Datum: nose tip and hull axis; x aft, y right, z up, in mm.
- Carries a lifting handle, sonar, electrode cartridge and balance plates in a flooded nose.
- Top rail: upper face z = 136, screws M6 at x = 226, y = ±13; the handle's foot sits above them at z = 151. Bottom rail: underside z = -136, M6 at x = 200, y = ±13.
- Housing cap face at x = 184; its plugs leave y = ±25 free.
- Handle leg: 12 mm, upright at x = 108, lower end z = 20, threaded M6.
- Sonar stands on z = 12 at x = 71. Cartridge, 58 x 40 x 44, hangs from z = 0 at x = 135. Each has M4 at y = ±13.
- Electrodes underneath need water from the chin.
- Three plates on M6 bolts at z = -79 and -102.
- Shell screws M4 at x = 167, y = ±35 above; x = 177, y = ±50 below.
- Handle load 700 N up, 190 N sideways.
- 5 a year, sea water.

Sockets, pads and a water duct point in many directions, so I print the frame in PA12 as one piece. Milling would split it into several.

A stem 40 mm wide and 16 mm thick stands 2 mm ahead of the cap, between the plugs, and hooks over both rails. The weak place is the corner of the upper hook, 7.8 mm thick. If the upright leg took all 700 N, it would see 700 x 46 / 406 = 79 MPa, and PA12 breaks near 45. So the handle's foot, screwed down on top of the hook, has to carry most of the lift, which a proof load must show.

The handle's socket is 76 mm deep to resist the sideways pull, with a 12 mm web back to the stem. A 12 mm shelf carries the sonar above and the cartridge below.

The duct has a 10 mm bore and opens into a 50 x 8 mm slot under the electrodes. The cartridge itself closes this cell, and the water leaves at both sides. Square holes keep the plate bolts from turning.

The model, in CadQuery:

```python
"""Nose frame."""

import math
import cadquery as cq

SIDES = (-1, 1)
CLEAR = {3: 3.4, 4: 4.5, 5: 5.5, 6: 6.6}
WASHER = {4: (4.3, 9, 0.8), 5: (5.3, 10, 1), 6: (6.4, 12, 1.6)}  # ISO 7089, under the cap screws that bear on nylon
HULL = [(0, 5), (20, 33), (50, 65), (100, 107), (200, 167), (300, 199), (420, 210), (550, 200), (700, 167), (850, 115), (1000, 54), (1060, 31)]
HULL_L, BEAM, WALL = HULL[-1][0], 350 / 420, 3
SONAR_X = 71
SHELL_SCREWS = {"nose top": (167, 35, 1), "nose bottom": (177, 50, -1)}  # x, y, above or below
PAD_D, PAD_L, PAD_GAP, INSERT_D, INSERT_L = 14, 16, 0.2, 5, 8
SEAM_GAP = 1
HANDLE_X, HANDLE_FOOT, HANDLE_MOUTH, HANDLE_TOP = 108, 20, 96, 214
HANDLE_D = 12
HANDLE_PLAY = 0.2
HANDLE_FLOOR = 8
FOOT_Z = 151
FOOT_SPAN = (-34, 9)
TUBE_X = 196
TUBE_L = 504
FLANGE_L = 18
RIB_T = 20
RIB_GAP = 2
RIB_X = [TUBE_X + TUBE_L / 2 + k * ((TUBE_L - RIB_T) / 2 - FLANGE_L - RIB_GAP) for k in (-1, 0, 1)]
RAIL_Z = 130
RAIL_T = 6
RAIL_SCREW_Y = 13
RAIL_TOP, SADDLE_T = RAIL_Z + RAIL_T, 10
NOSE_SCREW_X = 200
STEM, STEM_W, SHELF, NOSE_HEAD_X = (166, 182), 40, (50, 12), 238
TRIM_HOLES = [(0, -79), (0, -102)]
TRIM_BOLT_HEAD = (16.5, 3.8)
TRIM_SUNK = 5
SENSOR_SCREW_Y = 13
CHEMISTRY, CHEMISTRY_X = (58, 40, 44), 135
DUCT_D, DUCT_BORE, DUCT_Z, CELL_W, CELL_SLOT = 14, 10, -51, 20, (50, 8)  # swimming drives harbour water from the chin past the electrodes


def block(x, width, z):
    """A box between two values on x and z, centred on y."""
    (x0, x1), (z0, z1) = sorted(x), sorted(z)
    return cq.Workplane("XY", origin=(x0, 0, z0)).box(x1 - x0, width, z1 - z0, centered=(False, True, False))


def hull_row(x, inset=0):
    """Half height and half width of the hull at x, or of a surface that far inside it."""
    line, low, high = cq.Edge.makeSpline([cq.Vector(*row) for row in HULL]), 0, 1
    for _ in range(24):
        t = (low + high) / 2
        low, high = (t, high) if line.positionAt(t).x < x else (low, t)
    height, way = line.positionAt(t).y, line.tangentAt(t)
    return height - inset * math.hypot(1, way.y / way.x), BEAM * height - inset * math.hypot(1, BEAM * way.y / way.x)


def hull_height(x, y, inset=0):
    height, width = hull_row(x, inset)
    radius = (height**2 + width**2) / (2 * width)
    return math.sqrt(max(radius**2 - (abs(y) + radius - width) ** 2, 0))


def shell_screw(name, side):
    """Where a shell screw's head lies, and the outward normal there."""
    x, y, up = SHELL_SCREWS[name]
    rise_x, rise_y = (hull_height(x + 1, y) - hull_height(x - 1, y)) / 2, (hull_height(x, y + 1) - hull_height(x, y - 1)) / 2
    return cq.Vector(x, side * y, up * hull_height(x, y)), cq.Vector(-rise_x, -side * rise_y, up).normalized()


def hull_stations(inset):
    return [inset + (HULL_L + bool(inset) - inset) * (k / 30) ** 1.35 for k in range(31)]


def hull_half(inset=0):
    """The left half of the hull as a solid, or the room inside it."""
    sections = []
    for x in hull_stations(inset):
        height, width = hull_row(x, inset)
        low, side, high = cq.Vector(x, 0, -height), cq.Vector(x, -width, 0), cq.Vector(x, 0, height)
        sections.append(cq.Wire.assembleEdges([cq.Edge.makeThreePointArc(low, side, high), cq.Edge.makeLine(high, low)]))
    return cq.Workplane(obj=cq.Solid.makeLoft(sections))


OUTLET_X = CHEMISTRY_X + CELL_SLOT[0] / 2

foot, head = -RAIL_TOP - SADDLE_T, RAIL_TOP + SADDLE_T
(front, rear), (shelf_x, shelf_t) = STEM, SHELF
room, cell, (slot_l, slot_w) = hull_half(WALL + SEAM_GAP / 2), -CHEMISTRY[2] - PAD_GAP, CELL_SLOT

duct = cq.Workplane(cq.Plane(origin=(0, 0, DUCT_Z), xDir=(0, 0, 1), normal=(1, 0, 0)))
frame = (
    duct.cylinder(CHEMISTRY_X - CHEMISTRY[0] / 2 - 1, DUCT_D / 2, centered=(True, True, False))
    .intersect(room)
    .mirror("XZ", union=True)
)

# the flow cell, which the cartridge closes from above
frame = (
    frame.union(block((CHEMISTRY_X - CHEMISTRY[0] / 2 - 2, front), CELL_W, (DUCT_Z - DUCT_D / 2 - 1, cell)))
    .cut(duct.cylinder(OUTLET_X, DUCT_BORE / 2, centered=(True, True, False)))
    .cut(block((CHEMISTRY_X - slot_l / 2, CHEMISTRY_X + slot_l / 2), slot_w, (DUCT_Z, cell)))
    .cut(cq.Workplane("XZ", origin=(OUTLET_X, 0, DUCT_Z)).circle((DUCT_BORE - 2) / 2).extrude(CELL_W / 2, both=True))
)

# stem, shelf, handle post and the foot above the head
stem = (
    cq.Workplane("XZ")
    .polyline([(front, -RAIL_TOP), (rear, foot), (NOSE_SCREW_X + 10, foot), (NOSE_SCREW_X + 10, -RAIL_TOP), (rear, -RAIL_TOP), (rear, RAIL_TOP),
               (NOSE_HEAD_X, RAIL_TOP), (NOSE_HEAD_X, head), (rear + 2, head), (front, RAIL_TOP)])
    .close()
    .extrude(STEM_W / 2, both=True)
)
frame = (
    frame.union(stem)
    .union(block((shelf_x, front), STEM_W, (0, shelf_t)))
    .union(cq.Workplane("XY", origin=(HANDLE_X, 0, 0)).circle(HANDLE_D).extrude(HANDLE_MOUTH))
    .union(block((HANDLE_X, front), HANDLE_D, (0, HANDLE_MOUTH)))
    .union(block((RIB_X[0] + FOOT_SPAN[0], NOSE_HEAD_X), STEM_W, (head, FOOT_Z)))
)

# pads that bear on the shell, each with a hole for an insert
for name in ("nose top", "nose bottom"):
    x, y, up = SHELL_SCREWS[name]
    top = hull_height(x, y) - 14
    frame = frame.union(block(STEM, 2 * y - 8, (up * (top - PAD_L), up * top)))
    for side in SIDES:
        at, normal = shell_screw(name, side)
        seat = cq.Workplane(cq.Plane(at - normal * (WALL + PAD_GAP), normal=normal * -1))
        frame = frame.union(seat.circle(PAD_D / 2).extrude(PAD_L)).cut(seat.circle(INSERT_D / 2).extrude(INSERT_L + 3))

# the recess for each trim bolt's head, and the square hole under it
trim = cq.Workplane("YZ", origin=(rear, 0, 0)).pushPoints(TRIM_HOLES)
frame = frame.cut(trim.circle((TRIM_BOLT_HEAD[0] + 1) / 2).extrude(-TRIM_SUNK)).cut(trim.rect(CLEAR[6], CLEAR[6]).extrude(front - rear))

# a deep socket for the upright leg, with the way for a screw from below
floor = HANDLE_FOOT - HANDLE_FLOOR
frame = (
    frame.cut(cq.Workplane("XY", origin=(HANDLE_X, 0, HANDLE_FOOT)).circle((HANDLE_D + HANDLE_PLAY) / 2).extrude(HANDLE_TOP - HANDLE_FOOT))
    .cut(cq.Workplane("XY", origin=(HANDLE_X, 0, floor)).circle(CLEAR[6] / 2).extrude(HANDLE_FLOOR))
    .cut(cq.Workplane("XY", origin=(HANDLE_X, 0, 0)).circle((WASHER[6][1] + 1) / 2).extrude(floor))
)

frame = frame.cut(block((rear, NOSE_HEAD_X), STEM_W, (RAIL_Z - 10, RAIL_TOP)))

# screw holes for the rails and the sensors
rail_top_holes = [(RIB_X[0], s * RAIL_SCREW_Y) for s in SIDES]
rail_foot_holes = [(NOSE_SCREW_X, s * RAIL_SCREW_Y) for s in SIDES]
sensor_holes = [(x, s * SENSOR_SCREW_Y) for s in SIDES for x in (SONAR_X, CHEMISTRY_X)]
frame = (
    frame.cut(cq.Workplane("XY", origin=(0, 0, RAIL_TOP)).pushPoints(rail_top_holes).circle(CLEAR[6] / 2).extrude(FOOT_Z - RAIL_TOP))
    .cut(cq.Workplane("XY", origin=(0, 0, foot)).pushPoints(rail_foot_holes).circle(CLEAR[6] / 2).extrude(SADDLE_T))
    .cut(cq.Workplane("XY").pushPoints(sensor_holes).circle(CLEAR[4] / 2).extrude(shelf_t))
)

result = frame
```
